A robot's forearm is a tube that turns about its own length. I need the gear on its rear end: 100 N m at peak, 60 rpm, both ways, in oil.

Measure from the tube's end face, rearward positive.
- Tube: 70 mm journal (70.02 for the bearing's press fit), six M5 threads on a 55 mm circle in its end.
- A taper bearing's inner ring, 70 mm bore, sits on the journal and must be held at −3 mm.
- Driving pinion: 12 teeth, module 1.5, 20°, shifted +0.4, at 78 mm centre distance, from 0 to 20 mm.
- A 42 mm shaft seal is pressed into the tube's end after the gear is on, and two shafts pass through it.
- A fixed plate stands at 23 mm, and the gear room is 148 mm across.

The speed ratio wanted is about 7.7. Make it for 1,000 robots a year, one in each.

With 92 teeth of module 1.5 the ratio is 92 / 12 = 7.67, and the centre distance 1.5 × 104 / 2 = 78 mm. The teeth are shifted by −0.4 to match the pinion, so the wheel is 139.8 mm across and clears the room by 4 mm.

Each of its teeth works 7.7 times less often than the pinion's, so hardened 42CrMo4 will do. It is turned, hobbed, hardened and ground. The face is 16 mm wide, within the pinion's 20.

A collar of 79 mm reaches 3 mm over the journal. It centres the wheel and holds the bearing's inner ring. Its bore is ground to 70.03 to 70.04 mm, so the wheel sits at most 0.01 mm off centre. That takes 2 × 0.01 × tan 20° = 0.007 mm from the teeth's play, which is 0.02 mm (0.01 from each gear), and 0.013 mm is left. A bore of 70.08 mm would let the wheel sit 0.03 mm off and take 0.022 mm, and the teeth could bind.

Six M5 screws must carry 100 / 0.0275 = 3.6 kN by friction. At 8 kN of clamp each and 0.12 of friction they hold 5.8 kN. Their heads are sunk 6 mm deep, clear of the plate.

The bore is 44 mm, so the 42 mm seal passes through.

CAD program (CadQuery, mm):

```python
"""Tube wheel. The tube's end face lies at z = 100, and z runs forward, against the brief's direction: the brief's 0 to 18 mm is z = 100 down to 82."""

import math
import cadquery as cq

LEAD_IN = 0.5
SLIP = 0.04
BACKLASH = 0.01
CLEARANCE = {5: 5.5}

TUBE_GEAR = (1.5, 92, -0.4, 20)  # module, teeth, shift, pressure angle
TUBE_REAR = 100


def tooth_gap(module, teeth, shift, pressure_angle, backlash, z0, z1):
    """The space between two involute teeth, on the x axis."""
    angle, r = math.radians(pressure_angle), module * teeth / 2
    base, root, tip = r * math.cos(angle), r - module * (1.25 - shift), r + module * (1 + shift)

    def flank(q, side):
        roll = math.acos(base / q)
        half = (module * (math.pi / 2 - 2 * shift * math.tan(angle)) + backlash) / (2 * r) + math.tan(roll) - roll - math.tan(angle) + angle
        return q * math.cos(half), side * q * math.sin(half)

    end = tip + 0.1 * module
    low, high = ([flank(q, side) for q in (root, root + 0.4 * (end - root), end)] for side in (-1, 1))
    return (
        cq.Workplane("XY", origin=(0, 0, z0))
        .moveTo(*low[0])
        .threePointArc(low[1], low[2])
        .lineTo(end + 0.2 * module, 0)
        .lineTo(*high[2])
        .threePointArc(high[1], high[0])
        .close()
        .extrude(z1 - z0)
    )


module, teeth, shift, _ = TUBE_GEAR
tip_r = module * (teeth + 2 + 2 * shift) / 2
collar_r = 79 / 2
bore_r = 44 / 2
seat_r = (70 + SLIP) / 2  # the collar's bore centres the wheel, and is ground to 70.03 to 70.04
z0, z1, z2 = 82, 98, TUBE_REAR + 3

# The turned blank, with a lead-in on each outside corner
part = (
    cq.Workplane("XZ")
    .polyline([
        (bore_r + LEAD_IN, z0),
        (tip_r - LEAD_IN, z0),
        (tip_r, z0 + LEAD_IN),
        (tip_r, z1 - LEAD_IN),
        (tip_r - LEAD_IN, z1),
        (collar_r, z1),
        (collar_r, z2 - LEAD_IN),
        (collar_r - LEAD_IN, z2),
        (seat_r + LEAD_IN, z2),
        (seat_r, z2 - LEAD_IN),
        (seat_r, TUBE_REAR),
        (bore_r + LEAD_IN, TUBE_REAR),
        (bore_r, TUBE_REAR - LEAD_IN),
        (bore_r, z0 + LEAD_IN),
    ])
    .close()
    .revolve(360, (0, 0), (0, 1))
)

# Teeth
gap = tooth_gap(*TUBE_GEAR, BACKLASH, z0 - 0.5, z1 + 0.5).val()
gaps = (
    cq.Workplane("XY")
    .polarArray(0, 180 / teeth, 360, teeth)
    .eachpoint(lambda loc: gap.moved(loc), True)
)
part = part.cut(gaps)

# Screw holes, with their heads sunk into the face at z = 82
result = (
    part.faces("<Z")
    .workplane(origin=(0, 0, z0))
    .polarArray(27.5, 0, 360, 6)
    .cboreHole(CLEARANCE[5], 9.5, 6)
)
```
